Tabletop of a six-foot folding table, 1829 × 752 mm, used outdoors at -20 to 50 °C. Datum: centre of the upper surface; x lengthwise, depths downward.

- Two rails carry it: 25.4 wide, 31.75 high, 1660 long, at y ±328.2, upper faces 13 deep.
- A 22.2 mm cross tube at x = 0, axis 28.9 deep, must locate it lengthwise.
- 4 mm blind rivets, needing 9.4 mm of air behind the skin: (±215, ±479, ±776; ±302.5); (149.4, 304.5), (82.6, 276.2), (148.6, -274.5), (83.4, -306.2), (832, 219), (832, 281), the last six repeated by half a turn.
- Folded 28.6 mm legs lie 28.9 deep, from (±740, ±274) to (±26, ±293); at the same depth a 25.4 mm pivot tube, 678 long, joins each pair at x ±740, and a 19 mm arch between the legs reaches in to x ±635; braces reach up to 3.7 deep at x ±506 to ±726, y ±294 to ±314.
- Hooks 32 wide cross both ends at y ±250, 37 to 44.5 deep.
- All of this folds within 45 mm; tables stack, at most 55 mm each.
- Load: 3550 N (362 kg) spread; 350 N near an end.
- 50,000 a year, cheap and light.

The top must span 656 mm between rails and stay light, so I make it hollow: blow-moulded HDPE with 1.8 mm skins. Between the folded legs it is 30 mm thick; over the steelwork only 13 mm.

Pockets rise from the lower skin and fuse with the upper one, so the two skins work as a sandwich. Longer pockets at the sides also take the folded braces. The ends overhang the rails, so there the rim widens to a full-depth beam, 152 × 380 mm, with two long pockets tying its skins.

A groove with 30° flanks cradles the cross tube with about 0.2 mm a side, so the top grows evenly from the middle. Notches 8 mm high let the hooks through, and 2 mm pads space stacked tables.

Blowing stretches the wall, so the middle field's step and the pockets have 15° of draft and edge radii of 10 to 12 mm. The 4.2 mm rivet holes are drilled afterwards through the lower skin only.

CAD program (CadQuery, mm):

```python
"""Top, as it stands: z = 0 is the floor, and the upper surface, the brief's datum, lies at z = HEIGHT."""

from math import degrees, radians, tan
import cadquery as cq

LENGTH, WIDTH, DEPTH, HEIGHT = 1829, 752, 45, 743
CORNER_R, EDGE_R, LIP_R = 40, 7, 6
NOTCH_Y, NOTCH_W, NOTCH_H, NOTCH_R = 250, 64, 8, 10
PAD_X, PAD_L, PAD_W, PAD_H = 607, 28, 12, 2
PAD_LEAN = 65  # shallow flanks, so that the skin follows them
SKIN, PARTING, DRAFT, BLOW_D = 1.8, 23, 1, 10  # wall, mould seam above the lip and blow pin
THINNING, GATHER, BEAD = 0.3, 0.4, 0.5  # the wall's loss where it is blown furthest; its gain, and a bead, where the skins meet
LIP, BLEND = 26, 10  # hollow rim round the underside, and the radius that the skin is drawn over there
BAY, DECK, STEEP = 13, 30, 15  # thickness over the steelwork and between it, and the draft of the steps
MID_PANEL, PANEL_R = (1250, 500), 30
END_PANEL, END_POCKET = (152, 380), (320, 42)  # under each overhang the lip widens to a full-depth beam, ribbed by two long kiss-offs
GROOVE_W, GROOVE_LEAN = 27.5, 30  # it cradles the cross tube: the fixed point from which the top grows
POCKET, BAY_POCKET, RECESS, POCKET_R, KISS = (96, 34), (56, 28), (250, 28), 12, 3  # kiss-offs that tie the two skins
POCKET_X, POCKET_PITCH, POCKET_ROW, COLUMNS = 50, 66, 120, 9
BAY_POCKET_Y, ARCH_POCKET_X, CORNER_POCKET = 298, 684, (792, 246)
FIX_D = 4
FIX_PLAY = 0.2
RAIL_W = 25.4
RAIL_H = 31.75
CROSS_D = 22.225
BRACKET_X = (215, 479, 776)
BRACKET_FIX = 13
PIVOT_X, LEG_Y, SPLAY = 740, 274, 1.5
LEG_D = 28.575
UPPER_L, LOWER_L, LEG_PIN = 170, 116, 168  # between the rivets, and down the leg
UPPER_T = 2.66
LOWER_T = 4.76
JOGGLE = 6
END_PLAY = 0.4
WASHER_T = 1.6
SPACER_L = 6
RING_Z = 5.3
CLIP_X = POCKET_X + POCKET_PITCH
CLIP_FIX = (POCKET_PITCH / 2, 15)
HINGE_X = 863
MOUNT_FIX = (-31, 31)
LIP_Z, BAY_Z, DECK_Z = HEIGHT - DEPTH, HEIGHT - BAY, HEIGHT - DECK
PIVOT_Z = BAY_Z - RAIL_H / 2
RAIL_PIN = LEG_PIN + UPPER_L - LOWER_L  # from the leg pivot: the links close flat
LEG_PIN_Y = LEG_Y + LEG_PIN * tan(radians(SPLAY))
LOWER_Y = LEG_PIN_Y + LEG_D / 2 + END_PLAY / 2 + WASHER_T + LOWER_T  # outer faces of the links
KNEE_Y = LOWER_Y + JOGGLE
UPPER_Y = KNEE_Y + WASHER_T + UPPER_T
RAIL_Y = UPPER_Y + SPACER_L + RAIL_W / 2
CLIP_Y = LEG_Y + (PIVOT_X - CLIP_X) * tan(radians(SPLAY))
SIDES = (-1, 1)
ENDS = (cq.Location((0, 0, 0)), cq.Location((0, 0, 0), (0, 0, 1), 180))
CORNERS = [(end, side) for end in ENDS for side in SIDES]
CLIPS = [end * cq.Location((CLIP_X, side * CLIP_Y, 0), (0, 0, 1), -side * SPLAY) for end, side in CORNERS]
HINGES = [end * cq.Location((HINGE_X, NOTCH_Y, 0)) for end in ENDS]
BRACKETS = [end * cq.Location((side * x, RAIL_Y - RAIL_W / 2 - BRACKET_FIX, 0)) for end, side in CORNERS for x in BRACKET_X]
CLIP_FIXES = [clip * cq.Location((side * CLIP_FIX[0], side * CLIP_FIX[1], 0)) for clip in CLIPS for side in SIDES]
MOUNT_FIXES = [hinge * cq.Location((MOUNT_FIX[0], side * MOUNT_FIX[1], 0)) for hinge in HINGES for side in SIDES]
FIXES = BRACKETS + CLIP_FIXES + MOUNT_FIXES
BLOW_PIN = (-LENGTH / 2, 0, LIP_Z + PARTING)
ON_BASE = (True, True, False)


def at_height(part, z):
    return part.edges().filter(lambda e: all(abs(e.positionAt(u).z - z) < 0.01 for u in (0, 0.5, 1)))


def border(faces):
    edges = [e for f in faces for e in f.Edges()]
    return [e for e in edges if sum(e.isSame(other) for other in edges) == 1]


def slant(inset, lean=STEEP):
    """How far the foot of a drafted wall moves when wall and floor both move by inset."""
    return inset * tan(radians(45 - lean / 2))


def loss(inset):
    """What the wall loses at the rim."""
    return THINNING if inset else 0


def corner(radius, inset):
    """The air's radius in an outside corner, or in an inside one if negative: the wall thins in the one and gathers in the other."""
    return abs(radius - inset) - 2.5 * loss(inset)


def rounded(length, width, radius):
    return cq.Sketch().rect(length, width).vertices().fillet(radius).reset()


def pocket(size, depth, inset):
    """One kiss-off, from the face that lies depth under the table's surface up to the upper skin."""
    run, r, lean = (size[0] - size[1]) / 2, size[1] / 2 + slant(inset), tan(radians(STEEP))
    floor, waist, weld = depth - KISS, POCKET_R / 2, depth - 2 * SKIN - BEAD
    half = (
        cq.Sketch()
        .polygon([(0, -1), (r + POCKET_R, -1), (r + POCKET_R, 0), (r, 0), (r - floor * lean, floor), (0, floor), (0, -1)])
        .vertices(cq.selectors.NearestToPointSelector((r, 0, 0)))
        .fillet(corner(POCKET_R, inset))
        .reset()
    )
    if inset:
        full = r - weld * lean + GATHER
        half = half.polygon(
            [(0, waist), (r - waist * lean, waist), (full, weld), (full + 2 * BEAD, weld + 2 * BEAD), (0, weld + 2 * BEAD), (0, waist)]
        ).clean()
    profile = cq.Workplane("XZ", origin=(0, run, 0)).placeSketch(half)
    part = profile.extrude(2 * run).union(profile.revolve(180, (0, 0, 0), (0, 1, 0)))
    part = part.union(part.rotate((0, 0, 0), (0, 0, 1), 180))
    return part.translate((0, 0, HEIGHT - depth + inset))


def groove(width, depth, lean, radius, inset):
    """Section of a groove in an underside, with rounded shoulders."""
    half, land = width / 2 + slant(inset, lean), width
    floor = half - depth * tan(radians(lean))
    return (
        cq.Sketch()
        .polygon([
            (-land, -depth), (land, -depth), (land, 0), (half, 0), (floor, depth),
            (-floor, depth), (-half, 0), (-land, 0), (-land, -depth),
        ])
        .vertices(">Y")
        .fillet(corner(-radius, inset))
        .reset()
        .vertices(cq.selectors.BoxSelector((-half - 0.01, -0.01, -1), (half + 0.01, 0.01, 1)))
        .fillet(radius - inset)
        .reset()
    )


def panel(length, width, height, inset):
    """The thick middle field of the underside, upside down."""
    section = groove(GROOVE_W, PIVOT_Z + CROSS_D / 2 - DECK_Z + 1.5 * loss(inset), GROOVE_LEAN, BLEND, inset)
    cradle = (
        cq.Workplane(cq.Plane(origin=(0, -width, height), xDir=(1, 0, 0), normal=(0, 1, 0)))
        .placeSketch(section)
        .extrude(2 * width)
    )
    part = (
        cq.Workplane()
        .placeSketch(rounded(length - 2 * slant(inset), width - 2 * slant(inset), PANEL_R - slant(inset)))
        .extrude(height, taper=STEEP)
        .cut(cradle)
    )
    upper = part.faces().filter(lambda f: f.normalAt().z > 0.3).vals()
    return part.newObject(border(upper)).fillet(corner(BLEND, inset))


def top_body(inset=0):
    """The top as a solid; with an inset, the air inside it."""
    rim, deck = inset - loss(inset), DECK + loss(inset) / 2
    body = (
        cq.Workplane(origin=(0, 0, LIP_Z + PARTING))
        .placeSketch(rounded(LENGTH - 2 * rim, WIDTH - 2 * rim, CORNER_R - rim))
        .extrude(DEPTH, taper=DRAFT)
        .mirror("XY", (0, 0, LIP_Z + PARTING), union=True)
        .intersect(cq.Workplane(origin=(0, 0, LIP_Z + rim)).box(2 * LENGTH, 2 * WIDTH, DEPTH - 2 * rim, centered=ON_BASE))
        .faces(">Z")
        .edges()
        .fillet(EDGE_R - rim)
    )

    # Well inside the lip and the end panels, and the connectors' notches
    well = (
        cq.Sketch()
        .rect(LENGTH - 2 * (LIP - rim), WIDTH - 2 * (LIP - rim))
        .push([(-LENGTH / 2, 0), (LENGTH / 2, 0)])
        .rect(2 * (END_PANEL[0] - rim), END_PANEL[1] - 2 * rim, mode="s")
        .reset()
        .vertices("not (<X or >X)")
        .fillet(PANEL_R - rim)
        .reset()
        .vertices("(<X or >X) exc (<Y or >Y)")
        .fillet(2 * BLEND + rim)
        .reset()
        .vertices("<Y or >Y")
        .fillet(CORNER_R - LIP + BLEND + rim)
        .reset()
    )
    body = body.cut(
        cq.Workplane(origin=(0, 0, LIP_Z))
        .placeSketch(well)
        .extrude(DEPTH - BAY + inset, taper=DRAFT - degrees(1.5 * loss(inset) / (DEPTH - BAY)))
    )
    notch = groove(NOTCH_W, NOTCH_H + loss(inset), 45, NOTCH_R, inset)
    for side in SIDES:
        body = body.cut(
            cq.Workplane("YZ", origin=(-LENGTH, side * NOTCH_Y, LIP_Z + rim)).placeSketch(notch).extrude(2 * LENGTH)
        )
    underside = body.faces().filter(lambda f: f.normalAt().z < -0.5 and f.Center().z < DECK_Z).vals()
    body = body.newObject(border(underside)).fillet(LIP_R - rim)

    # Thick panel between the folded steelwork
    body = body.union(
        panel(*MID_PANEL, deck - BAY, inset).rotate((0, 0, 0), (1, 0, 0), 180).translate((0, 0, BAY_Z + inset))
    )
    body = at_height(body, BAY_Z + inset).fillet(corner(-BLEND, inset))

    # Stacking pads; the wall is full at them and under the table's surface
    if inset:
        body = body.cut(
            cq.Workplane(origin=(0, 0, LIP_Z))
            .rarray(2 * PAD_X, WIDTH - LIP, 2, 2)
            .box(PAD_L + PAD_W / 2, LIP, SKIN, centered=ON_BASE)
        )
        body = body.cut(cq.Workplane(origin=(0, 0, HEIGHT - SKIN)).box(LENGTH - LIP, WIDTH - LIP, SKIN, centered=ON_BASE))
    pad = (
        cq.Workplane()
        .slot2D(PAD_L - 2 * slant(inset, PAD_LEAN), PAD_W - 2 * slant(inset, PAD_LEAN))
        .extrude(PAD_H, taper=PAD_LEAN)
        .rotate((0, 0, 0), (1, 0, 0), 180)
    )
    for x in (-PAD_X, PAD_X):
        for side in SIDES:
            body = body.union(pad.translate((x, side * (WIDTH - LIP) / 2, LIP_Z + inset)))

    # Kiss-offs in close staggered rows; a long one over each brace takes it and its ring when folded
    deep, shallow, recess = pocket(POCKET, deck, inset), pocket(BAY_POCKET, BAY, inset), pocket(RECESS, BAY, inset)
    beam = pocket(END_POCKET, DEPTH + loss(inset), inset)
    lengthwise, recess = [tool.rotate((0, 0, 0), (0, 0, 1), 90) for tool in (shallow, recess)]
    columns = [POCKET_X + POCKET_PITCH * k for k in range(COLUMNS)]
    pockets = [
        deep.translate((x, POCKET_ROW * (j - 1.5 + k % 2 / 2), 0)) for k, x in enumerate(columns) for j in range(4 - k % 2)
    ]
    pockets += [beam.translate(((LENGTH - END_POCKET[1]) / 2 - LIP - POCKET_PITCH * k, 0, 0)) for k in range(2)]
    pockets += [lengthwise.translate((ARCH_POCKET_X, POCKET_PITCH * (j - 3.5), 0)) for j in range(8)]
    for side in SIDES:
        pockets += [shallow.translate((x, side * BAY_POCKET_Y, 0)) for x in columns[:-2]]
        pockets += [
            shallow.translate((CORNER_POCKET[0], side * CORNER_POCKET[1], 0)),
            recess.translate((PIVOT_X - RAIL_PIN / 2, side * (UPPER_Y - RING_Z), 0)),
        ]
    return body.cut(cq.Workplane().newObject([tool.val().moved(end) for end in ENDS for tool in pockets]))


blow_hole = cq.Workplane("YZ", origin=BLOW_PIN).circle(BLOW_D / 2 - SKIN).extrude(2 * SKIN, both=True)
fix_holes = cq.Workplane(origin=(0, 0, BAY_Z)).pushPoints(FIXES).circle((FIX_D + FIX_PLAY) / 2).extrude(2 * SKIN)

result = top_body().cut(top_body(SKIN)).cut(blow_hole).cut(fix_holes)
```
